In a camera gimbal, this link joins the roll motor behind the camera to the tilt motor beside it. Datum: centre of the roll motor's face; x sideways, z aft along the roll axis; mm.
- The roll motor's face is the plane z = 0, with the link ahead of it.
- Tilt motor, 46 across and 26 long, stands on the plane x = 94, on the side toward the roll axis; its axis is at z = −82.
- Both have M2.5 threads, 4 deep, at ±10 by ±10 round a hollow shaft.
- Three 1.8 leads come out of the roll shaft. Two go on into the tilt shaft, one to the tilt motor's rim.
- Load: 1.5 kg at x = 0, z = −82, in a 3 g landing: 44 N across the link's plane.
- Any flexing blurs the picture.
- 150 a year.

The two motor faces are square to each other, so the link is an L, milled from a slice of aluminium 6061-T6 angle. One piece has no joint to work loose and shake the picture.

The load acts across the plane of the L and mostly twists its legs: 44 N × 97 mm = 4.3 N m. Each leg is 28 mm wide and 7 mm thick. Counting only the solid strips beside the cable groove, the twist makes roughly 20 MPa, so stiffness rules, not strength. The corner is R4 inside and R11 outside.

The leads lie in a groove 8 mm wide and 4.5 mm deep along the outside, clear of the camera. A 10 mm hole at each motor leads into its shaft. A third, 39 mm from the tilt axis, lets one lead through to that motor's rim.

Screw heads sink into counterbores that leave 4 mm of metal, so 8 mm screws fill the motors' 4 mm threads.

CAD program (CadQuery, mm):

```python
"""Roll link."""

import cadquery as cq

M25_CLEAR = 2.9
SMALL_MOTOR = (46, 26)
GIMBAL_SCREWS = [(i * 10, j * 10) for i in (1, -1) for j in (1, -1)]
LINK_W, LINK_T, LINK_R, LINK_GROOVE, LINK_SEAT, LINK_BORE, LINK_EYE = 28, 7, 4, (8, 4.5), 4, 10, 39
ROLL_FACE, TILT_FACE = 82, 68  # from the crossing of the axes to the faces of the bells
ROLL_LINK = (TILT_FACE + SMALL_MOTOR[1], ROLL_FACE)
GROOVE_CUTTER = 25
GROOVE_LIFT = GROOVE_CUTTER / 2 - LINK_GROOVE[1]
GROOVE_BEND = LINK_R + LINK_T + GROOVE_LIFT


def link_profile(reach, drop):
    """An L: the bell lies on its top at the origin, and the next motor stands on the inner face of its leg."""
    end = -drop - LINK_W / 2
    return (
        cq.Workplane("XZ")
        .moveTo(-LINK_W / 2, 0)
        .lineTo(-LINK_W / 2, -LINK_T)
        .lineTo(reach - LINK_R, -LINK_T)
        .tangentArcPoint((LINK_R, -LINK_R))
        .lineTo(reach, end)
        .lineTo(reach + LINK_T, end)
        .lineTo(reach + LINK_T, -LINK_R - LINK_T)
        .tangentArcPoint((-LINK_R - LINK_T, LINK_R + LINK_T))
        .close()
    )


def link_seats(reach, drop):
    """Frames on the two faces that the screws enter, with z outward."""
    return (
        cq.Plane(origin=(0, 0, -LINK_T), xDir=(1, 0, 0), normal=(0, 0, -1)),
        cq.Plane(origin=(reach + LINK_T, 0, -drop), xDir=(0, 0, -1), normal=(1, 0, 0)),
    )


def link_groove(reach, drop):
    """The cable's groove along the outside, as a slotting cutter leaves it."""
    radius = GROOVE_CUTTER / 2
    bend = GROOVE_BEND - radius
    floor, top = GROOVE_LIFT - radius, GROOVE_LIFT + radius
    x = reach + LINK_T + GROOVE_LIFT
    return (
        cq.Workplane("XZ")
        .moveTo(0, floor)
        .lineTo(x - GROOVE_BEND, floor)
        .tangentArcPoint((bend, -bend))
        .lineTo(x - radius, -drop)
        .threePointArc((x, -drop - radius), (x + radius, -drop))
        .lineTo(x + radius, top)
        .lineTo(0, top)
        .threePointArc((-radius, GROOVE_LIFT), (0, floor))
        .close()
    )


def gimbal_link(*size):
    link = link_profile(*size).extrude(LINK_W / 2, both=True)
    link = link.cut(link_groove(*size).extrude(LINK_GROOVE[0] / 2, both=True))
    bell, leg = link_seats(*size)
    for seat in (bell, leg):
        link = (
            link.copyWorkplane(cq.Workplane(seat))
            .pushPoints([(0, 0)])
            .hole(LINK_BORE, LINK_T)
            .pushPoints(GIMBAL_SCREWS)
            .cboreHole(M25_CLEAR, 5, LINK_T - LINK_SEAT, LINK_T)
        )
    return (
        link.copyWorkplane(cq.Workplane(leg))
        .pushPoints([(-LINK_EYE, 0)])
        .hole(LINK_BORE, LINK_T)  # for the next motor's lead
    )


result = gimbal_link(*ROLL_LINK)
```
